A video antenna screws onto a 1/4-36 SMA bulkhead socket at the tail of a quadcopter, and this mount holds the socket, leaning back 30 degrees, in a 6.5 mm hole. Two 6 mm posts, 20.8 mm apart and knurled over their top 5 mm, end under a flat deck that reaches about 5 mm behind their axes. The mount is pushed onto them from above before the deck goes on, and mustn't lift the deck. The socket's flange and cable need room beneath and toward the nose. Expect knocks and rain; 1,000 a year.

The socket needs a sloping panel with free space behind it, and the posts offer only two round grips. I print both as one piece in PA12 powder, which needs no tooling and is stiff enough to keep the antenna from drooping, though it gives little in a knock.

Two rings, 8 mm high, slide over the post tops until level with their ends, so the deck still rests on the posts. Their bores, reamed to 5.9 mm, grip the knurls, and a lead-in at the bottom starts them. That grip is only 0.1 mm, though, and a bore printed in powder can be off by about 0.3 mm: printed straight to 5.9 mm, some mounts would be loose and slide down the posts. The bores are therefore printed at 5.5 mm, as the model below has them, so that even one that comes out at 5.8 mm leaves the reamer something to cut. The lead-in is printed 0.5 mm deep, of which reaming leaves 0.3 mm.

Behind the rings a 2 mm thick seat slopes down toward the tail at 30 degrees, which leans the socket back, away from the deck. The hole's centre is 8.9 mm behind the posts, past the deck's edge. The hole, too, can be off by 0.3 mm: at 6.2 mm it wouldn't let the socket's 6.35 mm thread through, so a 6.5 mm drill must be run through it after printing. Two cheeks, 1.9 mm thick, stiffen the seat at its sides. Between them it is open below and toward the nose for flange and cable.

CAD program (CadQuery, mm):

```python
"""SMA mount. Grips the tops of the tail posts; its sloping seat takes the video antenna's socket."""

import math
import cadquery as cq

LEAD_IN = 0.3
TAIL_POST = (-103, 10.4)
RING_D = 8.2
RING_BORE = 5.9  # reamed after printing; the posts' knurls bite into it
PRINTED_BORE = 5.5  # can come out 0.3 larger, and still leaves the reamer something to cut
MOUNT_H, MOUNT_SLOPE, MOUNT_WALL = 8, 30, 2
MOUNT_TIP_X, MOUNT_TIP_HALF, MOUNT_ROOT_X, MOUNT_ROOT_HALF = -13.6, 8.7, -3.2, 11.8
SMA_X, SMA_D = -8.9, 6.5  # 1/4-36 SMA bulkhead socket


def pair(x, y):
    return [(x, y), (x, -y)]


def both_halves(left, *on_axis):
    return [*left, *on_axis, *[(x, -y) for x, y in reversed(left)]]


def sma_seat():
    slope = math.tan(math.radians(MOUNT_SLOPE))
    return cq.Plane(
        origin=(SMA_X, 0, MOUNT_H + (SMA_X - MOUNT_ROOT_X) * slope), xDir=(1, 0, slope), normal=(-slope, 0, 1)
    )


def above_seat(offset=0):
    """Everything above the seat's plane, or above a plane parallel to it."""
    return cq.Workplane(sma_seat()).workplane(offset=offset).rect(60, 60).extrude(20)


def sma_room():
    """Room for the socket's flange under the seat, between two cheeks and open toward the nose."""
    cheek = [(MOUNT_ROOT_X, MOUNT_ROOT_HALF - MOUNT_WALL), (MOUNT_TIP_X, MOUNT_TIP_HALF - MOUNT_WALL)]
    return (
        cq.Workplane("XY")
        .polyline(both_halves([(0, cheek[0][1]), *cheek]))
        .close()
        .extrude(MOUNT_H)
        .cut(above_seat(-MOUNT_WALL))
    )


seat, room = sma_seat(), sma_room()
posts = cq.Workplane("XY").pushPoints(pair(0, TAIL_POST[1]))
mount = (
    cq.Workplane("XY")
    .polyline(both_halves([(MOUNT_ROOT_X, MOUNT_ROOT_HALF), (MOUNT_TIP_X, MOUNT_TIP_HALF)]))
    .close()
    .extrude(MOUNT_H)
    .cut(room)
    .union(posts.circle(RING_D / 2).extrude(MOUNT_H))
    .cut(cq.Workplane("XY").pushPoints(pair(0, TAIL_POST[1])).circle(PRINTED_BORE / 2).extrude(MOUNT_H))
    .cut(above_seat())
    .cut(cq.Workplane(seat).circle(SMA_D / 2).extrude(-MOUNT_WALL))
)
mount = (
    mount.faces("<Z")
    .edges("%CIRCLE")
    .edges(cq.selectors.RadiusNthSelector(0))
    .chamfer(LEAD_IN + (RING_BORE - PRINTED_BORE) / 2)  # reaming leaves LEAD_IN
)

result = mount
```
